- Covers one rotor drive of a toy quadcopter and carries the rotor's bearings. Four per craft, 400,000 a year.
- Datum: rotor axis, at the joint with the lower half. That half is a 28 mm round pod with an arm 12.6 mm wide. The cap ends 60 mm from the axis; the arm runs on to the chassis, with the motor's leads in it.
- Screws of 1.4 x 5 mm enter it at radius 16.3 mm, at 50, 150, 210 and 310 degrees from the side away from the arm, and 57.8 mm along the arm.
- Motor: 8.5 x 20 mm, lying along the arm at joint height, front face 14.4 mm from the axis. Its pinion, 6.3 mm across, reaches to 9.4 mm from the axis. It makes 1.6 W, and the propeller drives air past the pod.
- Motor pad: self-adhesive foam, 4 mm along the arm, 6 mm across it and 0.7 mm thick, stuck under the cap's roof with its middle 22.7 mm from the axis.
- Crown gear: 21.9 mm across, its rim 4.25 mm high, its hub 6.4 mm.
- Bearings: two bushes, 3.6 mm across and 1.8 mm long, with flanges of 4.4 x 0.4 mm. The flanges seat at heights 6.9 mm (facing the gear) and 19.6 mm (facing the propeller).
- Lift 0.6 N, torque up to 8 mN m, and knocks on the propeller.

The bearings must stay in line 12.7 mm apart, so both seats belong in one piece. I mould it in nylon, which is tough enough for knocks, with 0.7 mm walls.

A low cone clears the gear and rises into a slim tower, 4.8 mm across at its mouth. The seats are 3.55 mm, a press fit of 0.05 mm, with about 0.6 mm of wall round them. Four gussets brace the tower against a struck propeller.

Over the arm, two ribs stop the motor endwise and two cradle it, pinching the can by 0.04 mm. The moulding's scatter can use that up, so the foam pad, squeezed from 0.7 to 0.45 mm between roof and can, keeps the motor tight. Seven slots along the roof let the propeller's air through over the motor and at both its ends, and three windows open over the gears.

Four lugs and one boss take the screws. Their heads sink into wells, with 1.1 mm left under each.

The joint face is the parting plane. The core forms the inside and the lower seat, the cavity the upper one.

The model, in build123d:

```python
"""Pod cap. Cover of pod and arm, with the tower for the bushes."""

import math
from build123d import *

SHELL = 0.6
CAP_SHELL = 0.7
WALL = 0.8
DRAFT = 0.6
POD_R = 14
POD_H = 5.4
ARM_W = 12.6
ARM_L = 60
CONE_R, CONE_Z, COLLAR_Z, TOWER_Z, TOWER_R = 5.2, 9, 10.4, 19.6, 2.4
LUG_R = 16.3
CAP_LUG_D = 4.3
CAP_LUG_H = 3.2
LUG_FLOOR = 1.1
LUG_ANGLES = (50, 150, 210, 310)
VENTS = [(-12.9, 1.2, 4), (-16.4, 1.6, 4), (-19.9, 1.6, 4), (-28, 6.5, 4), (-38.5, 1.6, 4), (-42, 1.6, 4), (-45.5, 1.6, 4)]  # x, length, width
TAIL_SCREW_X = -57.8
CLEARANCE = 1.6
WELL_D = 3
MOTOR_D = 8.5
MOTOR_L = 20
MOTOR_X = -14.4
MOTOR_GRIP = 0.04
PINION_TIP_R = 3.1
PRESS = 0.05
BUSH_D = 3.6
BUSH_L = 1.8
LOW_BUSH_Z = 6.9
POST_D = WELL_D + 2 * SHELL


def turned(profile):
    """A solid of revolution about z, from (radius, z)."""
    return Solid.revolve(Face(Wire.make_polygon([(r, 0, z) for r, z in profile])), 360, Axis.Z)


def post(d, start, end, x=0, y=0, draft=DRAFT):
    """A round boss or core pin that is d across at its end and drafted from there to its start."""
    return Pos(x, y) * turned([(0, start), (d / 2 + abs(end - start) * math.tan(math.radians(draft)), start), (d / 2, end), (0, end)])


def block(x0, x1, width, start, end, y=0, draft=DRAFT):
    """A rib or pocket that has its size at its start and is drafted toward its end."""
    lean = abs(end - start) * math.tan(math.radians(draft))
    return Solid.make_loft([Wire.make_polygon([(x0 + k, y - width / 2 + k, z), (x1 - k, y - width / 2 + k, z), (x1 - k, y + width / 2 - k, z), (x0 + k, y + width / 2 - k, z)])
                            for z, k in ((start, 0), (end, lean))], ruled=True)


def lean(height, draft=DRAFT):
    return height * math.tan(math.radians(draft))


def screw_spots():
    """A cap's screws: four in the lugs, and one at the arm's root."""
    return [(LUG_R * math.cos(math.radians(a)), LUG_R * math.sin(math.radians(a))) for a in LUG_ANGLES] + [(TAIL_SCREW_X, 0)]


def lugs(d, height):
    """The four screw lugs round a pod, from z = 0 to height."""
    with BuildPart() as lug:
        with BuildSketch():
            with Locations((LUG_R - 2, 0)):
                SlotCenterToCenter(4, d)
        extrude(amount=abs(height), taper=DRAFT)
    one = lug.part if height > 0 else lug.part.mirror(Plane.XY)
    return [Rot(0, 0, angle) * one for angle in LUG_ANGLES]


def motor_ribs(floor):
    """Two stops and two cradles for a motor, from the floor of its channel to the joint face."""
    rear, thick = MOTOR_X - MOTOR_L - 0.1, CAP_SHELL + 0.1
    return [block(x - thick, x, ARM_W - SHELL, floor, 0) for x in (MOTOR_X + thick + 0.1, MOTOR_X - 3.4, rear + 2.4, rear)]


def motor_room():
    """What the motor, its pinion and its leads need; the cradles pinch the can."""
    r, stop, front, rear = (MOTOR_D - MOTOR_GRIP) / 2, PINION_TIP_R + 0.2, MOTOR_X + 0.1, MOTOR_X - MOTOR_L - 0.1
    return Rot(0, 90, 0) * turned([(0, rear - 2), (stop, rear - 2), (stop, rear), (r, rear), (r, front), (stop, front), (stop, front + 3), (0, front + 3)])


def sight_slot(start, end):
    """The slot in the pod's outer end, through which the gear is greased, and the pip in the lower half that bears the rotor shaft's head."""
    return block(POD_R - 2, POD_R + 1, 2, start, end)


def cone_z(r):
    """The height of the cap's roof, inside, at a radius."""
    return POD_H + (CONE_Z - POD_H) * (POD_R - r) / (POD_R - CONE_R) - CAP_SHELL - 0.05


inner, roof = POD_R - CAP_SHELL, POD_H - CAP_SHELL
seat, waist = (BUSH_D - PRESS) / 2, (LOW_BUSH_Z + TOWER_Z) / 2
ears, ribs = lugs(CAP_LUG_D, CAP_LUG_H), motor_ribs(roof + 0.3)
with BuildPart() as gusset:
    for z, reach, thick in ((COLLAR_Z, CONE_R - 0.2, WALL), (TOWER_Z - 1, TOWER_R - 0.1, SHELL)):
        with BuildSketch(Plane.XY.offset(z)):
            Rectangle(reach, thick, align=(Align.MIN, Align.CENTER))
    loft()
    add(block(CONE_R - 1, CONE_R + 2.6, SHELL + 0.1, CONE_Z - 1.4, CONE_Z + 0.6))
with BuildPart() as cap:
    add(turned([(0, 0), (POD_R, 0), (POD_R - lean(POD_H), POD_H), (CONE_R, CONE_Z), (CONE_R - 0.1, COLLAR_Z), (TOWER_R + 0.1, COLLAR_Z), (TOWER_R, TOWER_Z), (0, TOWER_Z)]))
    add(block(-ARM_L, -POD_R + 4, ARM_W, 0, POD_H))
    add(ears)
    with PolarLocations(0, 4, 45):
        add(gusset.part)
    add(turned([(0, 0), (inner, 0), (inner - lean(POD_H), cone_z(inner)), (CONE_R - CAP_SHELL, cone_z(CONE_R - CAP_SHELL)), (CONE_R - CAP_SHELL - 0.1, COLLAR_Z - WALL),
                (TOWER_R + 0.1, COLLAR_Z - WALL), (TOWER_R, LOW_BUSH_Z), (0, LOW_BUSH_Z)]), mode=Mode.SUBTRACT)
    add(block(-ARM_L - 1, -POD_R + 4, ARM_W - 2 * CAP_SHELL, 0, roof), mode=Mode.SUBTRACT)
    add([*ribs, post(POST_D, roof, 0, TAIL_SCREW_X)])
    add(motor_room(), mode=Mode.SUBTRACT)
    add(turned([(0, LOW_BUSH_Z), (seat, LOW_BUSH_Z), (seat, LOW_BUSH_Z + BUSH_L + 0.1), (seat - 0.1, waist), (seat, TOWER_Z - BUSH_L - 0.1), (seat, TOWER_Z), (0, TOWER_Z)]), mode=Mode.SUBTRACT)
    add(sight_slot(0, 3), mode=Mode.SUBTRACT)
    for x, y in screw_spots():
        add([post(WELL_D, POD_H if x == TAIL_SCREW_X else CAP_LUG_H, LUG_FLOOR, x, y), post(CLEARANCE, LUG_FLOOR, 0, x, y, draft=0)], mode=Mode.SUBTRACT)
    with BuildSketch(Plane.XY.offset(roof - 0.1)):  # cooling slots over the motor, and windows over the pinion
        for x, length, width in VENTS:
            with Locations((x, 0)):
                Rectangle(length, width)
        with PolarLocations(9.1, 3, 154, 52, endpoint=True):
            Rectangle(4.6, 2.2)
    extrude(amount=CONE_Z - roof, mode=Mode.SUBTRACT)

result = cap.part
```
